A 100 N tug on the mains cord of a portable saw must end at this part, inside the handle, and not at the switch terminals. The cord is rubber, 7.2 mm in diameter; its axis is the datum.

In one handle half, two posts 7.4 mm across end level with the cord's axis, 7.5 mm to each side of it. Both have pilots for 3.5 mm tapping screws with 6.6 mm heads. Between them a 2 mm wide rib of the handle supports the cord from below, 3.1 mm from the axis. Your part closes over the top. There is 12 mm of height above the axis, screw heads included, and 12 mm to each side.

The cord must be gripped the same on every saw, however hard the assembler drives the screws, and its sheath must not be cut. One per saw, 60,000 a year.

To make the grip independent of the screwdriver, the clamp seats solidly on the two posts, and its groove alone sets the squeeze. The groove has the cord's own 3.6 mm radius but is set 0.5 mm low, so its top stands 3.1 mm from the cord's axis. With the rib opposite at the same distance, the 7.2 mm cord is pressed to 6.2 mm between the two. The narrow rib bites into the rubber from one side, while two cross ribs in the groove, one before it and one behind, hold the cord down on the other.

A plain groove, without the cross ribs, would fall well short of the 100 N tug. The cord would meet the handle's rib over about 2 x 3.7 mm. Rubber with a modulus near 5 MPa, squeezed by 1 mm in 7.2, presses back there with about 0.7 MPa, or 5 N. Even four times that, for the cores and the rubber beside the rib, is 20 N, and friction of 0.5 on both faces then holds only about 20 N. So the groove has two straight cross ribs, one at each end, 1.5 mm wide with rounded crests, and the cord is bent over the handle's rib between them. Ribs 1 mm high would squeeze the cord by 2 mm, which by the same sum holds about 55 N; ribs 2 mm high would squeeze it by 3 mm and hold about 98 N, still just short. They are therefore 2.5 mm high and squeeze it by 3.5 mm. That gives 2.4 MPa over about 2 x 6.2 mm, or 30 N, and four times that holds about 120 N. The four is an estimate, though, and the cord gives way a little as it bends, while the bend itself adds grip, so only a pull can show the true hold. Samples with ribs 2, 2.5 and 3 mm high must be tried, and the lowest ribs that hold a 100 N pull, with the sheath uncut, set the height before the mould is ordered.

The body is a rounded bar, 22.5 mm long and 5.5 mm high, which leaves 2.4 mm over the groove. With the screw heads on top it stays within the height. Two 3.8 mm holes pass the screws, with about 2 mm of wall beside the groove.

It is moulded in PA6-GF30, stiff enough to bridge the posts, and it insulates if a core is ever damaged. One degree of draft lets it leave the mould, which parts at the underside.

CAD program (FreeCAD, mm):

```python
"""Cord clamp."""

import math

import FreeCAD as App
import Part
from FreeCAD import Vector

CORD_D = 7.2
CLAMP_SPAN = 15
CLAMP_T = 5.5
RIB_X = 3  # cross ribs at the ends of the groove
RIB_W = 1.5
RIB_H = 2.5

DRAFT = CLAMP_T * math.tan(math.radians(1))


def cross_rib(x):
    """It bends the cord over the handle's rib; its crest is round and its sides have draft."""
    half = RIB_W / 2
    sides = Part.makePolygon([
        Vector(-half, 0, half),
        Vector(-half - 0.05, 0, RIB_H + 1),
        Vector(half + 0.05, 0, RIB_H + 1),
        Vector(half, 0, half),
    ])
    crest = Part.Arc(Vector(half, 0, half), Vector(0, 0, 0), Vector(-half, 0, half)).toShape()
    rib = Part.Face(Part.Wire(sides.Edges + [crest])).extrude(Vector(0, 2 * CORD_D, 0))
    rib.translate(Vector(x, -CORD_D, CORD_D / 2 - 0.5 - RIB_H))
    return rib


def clamp_groove():
    groove = Part.makeCylinder(CORD_D / 2, 10, Vector(-5, 0, -0.5), Vector(1, 0, 0))
    return groove.cut(cross_rib(-RIB_X)).cut(cross_rib(RIB_X))


def clamp_body():
    r1 = 7.5 / 2
    r2 = r1 - DRAFT
    y = CLAMP_SPAN / 2
    profile = Part.makePolygon([
        Vector(-r1, -y, 0),
        Vector(r1, -y, 0),
        Vector(r2, -y, CLAMP_T),
        Vector(-r2, -y, CLAMP_T),
        Vector(-r1, -y, 0),
    ])
    middle = Part.Face(profile).extrude(Vector(0, CLAMP_SPAN, 0))
    end = Part.makeCone(r1, r2, CLAMP_T, Vector(0, y, 0), Vector(0, 0, 1), 180)
    other_end = end.copy()
    other_end.rotate(Vector(0, 0, 0), Vector(0, 0, 1), 180)
    return middle.multiFuse([end, other_end]).removeSplitter()


screw_holes = [
    Part.makeCone(1.9, 1.9 + DRAFT, CLAMP_T, Vector(0, y, 0))
    for y in (-CLAMP_SPAN / 2, CLAMP_SPAN / 2)
]

clamp = clamp_body()
for hole in screw_holes:
    clamp = clamp.cut(hole)
clamp = clamp.cut(clamp_groove())

result = clamp
Part.show(result)
```
